- The middle piece of a universal joint, used in both ankles and the waist of a 55 kg walking robot. One piece fits all three places.
- 1,500 a year.
- Datum: the point where the two axes, X and Y, cross at right angles.
- Hardened pins, 10 mm in diameter and 20 long, stand out by 10 mm on all four sides and turn in flanged bushes.
- Between the bush flanges there is 30.1 mm along X and 50.1 mm along Y.
- Other metal begins 28 mm from the X axis and 22 mm from the Y axis. At the waist, 7 mm fillets bring the 28 down to 21 at x = ±16 mm.
- It tilts up to 45° about X and 25° about Y.
- Worst load: two ankle rods pull at most 3.64 kN each while the robot's 540 N rests on the joint, 7.8 kN in all. Two pins share it, and it acts 4.5 mm outward from the bush flanges' faces.

Both axes must meet in one point and stay square, so I make the cross a plain block with two crossing bores. It measures 30 × 50 × 20 mm, which leaves 0.1 mm of end play between the bush flanges on each axis.

Its corners sweep √(15² + 10²) = 18 mm about Y and √(25² + 10²) = 27 mm about X, inside the 22 and 28 available. The four long edges are rounded by 4 mm: tilted by 45° about X they rise to (25 + 10) × sin 45° = 25 mm at most. Their nearest point then lies 5.9 mm beside and 1.4 mm above the centre of a waist fillet, and clears the fillet by 7 − √(5.9² + 1.4²) = 0.9 mm.

Each bore is reamed right through in one set-up, so opposite pins share one line. At 9.98 mm it holds the 10 mm pins by a press fit, with no screw or clip. Every mouth has a 0.5 mm lead-in to start the pin straight.

Each pin sits 10 mm deep and carries up to 3.9 kN, 4.6 mm outside the block. The lead-in takes 0.5 mm of that depth, so 9.5 mm of bore hold the pin, and the load acts 5.1 mm from their edge. There it presses with 3,900 / (10 × 9.5) × (4 + 6 × 5.1 / 9.5) = 296 MPa, against a yield near 500.

CAD program (CadQuery, mm):

```python
"""Cross."""

import cadquery as cq

PRESS = 0.02
LEAD_IN = 0.5

CROSS = (15, 25, 10)
CROSS_PIN = 10

x, y, z = CROSS
result = (
    cq.Workplane("XY")
    .box(2 * x, 2 * y, 2 * z)
    .edges("|Y")
    .fillet(4)
    .faces(">X")
    .workplane(origin=(0, 0, 0))
    .hole(CROSS_PIN - PRESS)
    .faces(">Y")
    .workplane(origin=(0, 0, 0))
    .hole(CROSS_PIN - PRESS)
    .edges("%CIRCLE")
    .edges(cq.selectors.RadiusNthSelector(-1))
    .chamfer(LEAD_IN)
)
```
